- The straight middle of a robot's forearm, between elbow and wrist.
- An end sleeve enters each end. The sleeves are 69.7 mm across and reach 35 mm in, and their collars stand 233 mm apart.
- The sleeves must keep their angle to each other. Each has a 4 mm cross hole for a pin, 18 mm from its collar, and both holes face the same way.
- Power and data cables run through the inside.
- The elbow can load it with up to 204 N m at peak.
- It works outdoors over salt mud, and its weight counts against what the arm can lift.
- Yearly quantity: 20.

The tube has the same section from end to end, so it is sawn from 76 × 3 mm aluminium 6061-T6 tube. A casting would need a pattern and core for no gain.

The 70 mm bore leaves 0.15 mm around each sleeve for glue. The bore of stock tube can be off by more than this play, and a sleeve might then not enter, so an end that is tighter is bored out to 70 mm, 36 mm deep. Over 35 mm the bond has π × 70 × 35 = 7,700 mm². If all 204 N m acted as twist, the glue would see 204,000 / 35 / 7,700 = 0.76 N/mm².

In bending, the section modulus is 12,080 mm³, so the same moment gives 17 N/mm². The 3 mm wall is far from its limit and also resists knocks.

The cut length is 233 mm. One 4 mm hole, 18 mm from each end and on the same line, takes the pin that sets the sleeve's angle while the glue cures. White paint keeps off the salt.

CAD program (CadQuery, mm):

```python
"""Forearm tube. z = 0 is the outer face of the elbow sleeve's 2 mm collar, so the tube itself starts at z = 2."""

import cadquery as cq

WRIST_REACH = 54
KNEE_REACH = 72
FOREARM = 363
FOREARM_D = 76
FOREARM_BORE = 70
SLEEVE_COLLAR = 2
SLEEVE_PIN = 20
FOREARM_TUBE_L = FOREARM - KNEE_REACH - WRIST_REACH

tube = (
    cq.Workplane("XY", origin=(0, 0, SLEEVE_COLLAR))
    .circle(FOREARM_D / 2)
    .circle(FOREARM_BORE / 2)
    .extrude(FOREARM_TUBE_L - 2 * SLEEVE_COLLAR)
)

pin_holes = (
    cq.Workplane("YZ", origin=(-FOREARM_D / 2, 0, 0))
    .pushPoints([(0, z) for z in (SLEEVE_PIN, FOREARM_TUBE_L - SLEEVE_PIN)])
    .circle(4 / 2)
    .extrude(10)
)

result = tube.cut(pin_holes)
```
